Needed: 200,000 a year of the closed centre for a screw cap on media bottles. A threaded collar turns round it and presses it on the rim, while it stands still and seals. Heights run upward from the collar's bearing rings.

- Rings: flat, 0.6 mm wide, at 27.5 and 31.2 mm mean diameter. They press with up to 410 N.
- Collar hole: narrows from 26.9 mm at 0 to 26.2 mm at +3.1 mm. The collar's top is at +3.8 mm, with a rounded edge.
- It enters from below, past thread crests of 35.2 mm. A thumb puts it in and takes it out with 80 N at most. Captive, it turns freely with up to 1 mm of play.
- Rim: flat from 30 to 34.5 mm diameter, at least 2.2 mm below the rings when tight. Bores vary.
- It holds 0.5 bar either way, cold, and lifts off with the collar against that vacuum.
- Top: +12 mm at most.
- It touches the medium, ethanol, bleach and unloaded steam at 121 °C, and must drain.

Bores vary, so the seal goes on the rim's face: a round-nosed lip on a 32.2 mm circle, near the middle of the shared flat and outside both rings, so that with like friction the rim has the longer lever and holds the part still. The lip reaches 2.8 mm down, which leaves room for spring.

The flange's top falls at 6° from the inner ring. It bends about 0.2 mm, then rests on the outer ring, which keeps the full 410 N from bending it further.

A closed 0.7 mm wall cannot leak and still springs. Four lugs, 26.6 mm across, catch 0.2 mm a side above the hole. Vacuum pulls 0.05 × π × 16.1² = 41 N; I estimate that the lugs hold 50 to 75 N, to be tested.

It is injection moulded in medical polypropylene, which bears the steam and cleaners. One core forms the smooth wetted side, so no parting line crosses the lip, and slides free the lugs. The top is 1.5 mm thick in the middle, for the thumb and the gate.

The model, in FreeCAD:

```python
"""Insert."""

import FreeCAD as App
import Part
from FreeCAD import Vector
from math import radians, sin, sqrt, tan

DRAFT = 0.5
SLOPE = tan(radians(DRAFT))
SEAL_D = 32.2  # middle of the narrowest 38-430 rim, 30 to 34.5, so it seals on any bore from 26 to 30
THRUST_D = 27.5
BOSS_D, BOSS_H, BOSS_R = 26, 8.3, 1.1
WALL = 0.7  # the same all round; under a passing lug's 33 N it gives 0.15, and the collar 0.05
TOP_T, TOP_FLAT_D, TOP_EDGE_T = 1.5, 14, 0.8  # thick under the thumb and the gate, thinning to the wall
BEND_R, ROOT_R = 0.8, 0.5  # corners of the wetted side, and of the wall on the flange
LUGS, LUG_W, LUG_SPAN = 4, 4.7, 26.6  # they catch 0.2 a side, all that a closed wall bears
LUG_KNEE_Z, LUG_CREST_Z, LUG_LAND, LUG_SHOULDER = 4.1, 4.4, 0.4, 35  # the shoulder's angle is to the axis
LUG_KNEE_R, LUG_R, LUG_END_R, LUG_BLEND = 0.5, 0.7, 0.2, 0.3
LUG_FROM_Z, LUG_TO_Z = 1.5, 7.2  # where its foot and its ramp run out, in the middle of the wall
LUG_CROWN_R = 10.5  # rounder than the hole, so that its ends don't dig in
PANEL_W, SCORE_Z, SCORE_R, SCORE_DEPTH = 8, 2, 0.3, 0.1
FLANGE_ROOT_T, FLANGE_EDGE_T, DISH = 0.9, 0.7, 6
LIP_DROP, LIP_ROOT_W, LIP_R = 2.8, 0.9, 0.3  # its edge turns down into the one seal, a round-nosed lip
FLANGE_D = SEAL_D + LIP_ROOT_W  # passes the thread's crests of 35.2
ORIGIN, Z = Vector(0, 0, 0), Vector(0, 0, 1)


def rounded_face(points, radii):
    """In the XZ plane, its corners rounded to the radii given by point; the first point stays sharp."""
    edges = []
    last = Vector(points[0][0], 0, points[0][1])
    for before, point, after in zip(points, points[1:] + points[:1], points[2:] + points[:2]):
        corner = Vector(point[0], 0, point[1])
        if point not in radii:
            edges.append(Part.makeLine(last, corner))
            last = corner
            continue
        radius = radii[point]
        back = (Vector(before[0], 0, before[1]) - corner).normalize()
        ahead = (Vector(after[0], 0, after[1]) - corner).normalize()
        half_angle = back.getAngle(ahead) / 2
        start = corner + back * (radius / tan(half_angle))
        end = corner + ahead * (radius / tan(half_angle))
        middle = corner + (back + ahead).normalize() * (radius / sin(half_angle) - radius)
        edges += [Part.makeLine(last, start), Part.Arc(start, middle, end).toShape()]
        last = end
    return Part.Face(Part.Wire(edges))


def around(shape):
    """A copy of the shape for each lug."""
    return [shape.rotated(ORIGIN, Z, i * 360 / LUGS) for i in range(LUGS)]


def boss_radius(z):
    return BOSS_D / 2 - z * SLOPE


def flange_z(radius):
    """Of the flange's top, which falls away from the middle of the thrust ring."""
    return (THRUST_D / 2 - radius) * tan(radians(DISH))


seal_r, crest_r, wall_r, ceiling_z = SEAL_D / 2, LUG_SPAN / 2, BOSS_D / 2 - WALL, BOSS_H - TOP_T
edge_r, lip_r = FLANGE_D / 2, seal_r - LIP_ROOT_W / 2
top_corner, root = (boss_radius(BOSS_H), BOSS_H), (BOSS_D / 2, 0)
bends = [(TOP_FLAT_D / 2, ceiling_z), (boss_radius(BOSS_H) - WALL, BOSS_H - TOP_EDGE_T),
         (wall_r, -FLANGE_ROOT_T), (lip_r, flange_z(lip_r) - FLANGE_EDGE_T)]
nose = [(seal_r + side * LIP_R, -LIP_DROP) for side in (-1, 1)]

# A lug: a long ramp above, a short shoulder below that eases into the wall, round ends
crest = [(crest_r, LUG_CREST_Z), (crest_r, LUG_CREST_Z + LUG_LAND)]
knee = (crest_r - (LUG_CREST_Z - LUG_KNEE_Z) * tan(radians(LUG_SHOULDER)), LUG_KNEE_Z)
tooth = rounded_face(
    [(wall_r + WALL / 2, LUG_FROM_Z), knee, *crest, (wall_r + WALL / 2, LUG_TO_Z)],
    {knee: LUG_KNEE_R, **dict.fromkeys(crest, LUG_R)})
crown_centre = Vector(crest_r - LUG_CROWN_R, 0, 0)
lug = tooth.rotated(crown_centre, Z, -90).revolve(crown_centre, Z, 180)
lug = lug.common(Part.makeBox(LUG_SPAN, LUG_W, BOSS_H, Vector(0, -LUG_W / 2, 0)))
ends = [face for face in lug.Faces if abs(face.CenterOfMass.y) > LUG_W / 4]
lug = lug.makeFillet(LUG_END_R, [edge for end in ends
                                 for edge in sorted(end.Edges, key=lambda e: e.Length)[:-1]])

# The line down each side of a lug's panel follows the wall's draft, and runs out at the top
score_x = sqrt((boss_radius(SCORE_Z) + SCORE_R - SCORE_DEPTH) ** 2 - (PANEL_W / 2) ** 2)
scores = [Part.makeCone(SCORE_R, SCORE_R + BOSS_H * SLOPE, BOSS_H, Vector(score_x, side * PANEL_W / 2, SCORE_Z))
          for side in (1, -1)]

# Boss, dished flange and sealing lip, with the seam halfway between two lugs
section = rounded_face(
    [(0, BOSS_H), (0, ceiling_z), *bends, *nose, (edge_r, flange_z(edge_r)), (THRUST_D / 2, 0),
     root, top_corner],
    {top_corner: BOSS_R, root: ROOT_R, **dict.fromkeys(bends, BEND_R), **dict.fromkeys(nose, LIP_R)})
body = section.rotated(ORIGIN, Z, 180 / LUGS).revolve(ORIGIN, Z, 360)

body = body.fuse(around(lug))
wall = [face for face in body.Faces if len(face.Wires) == LUGS + 1][0]
outer = wall.OuterWire
body = body.makeFillet(LUG_BLEND, [edge for wire in wall.Wires if not wire.isSame(outer)
                                   for edge in wire.Edges])
body = body.cut([line for score in scores for line in around(score)])

result = body
Part.show(result)
```
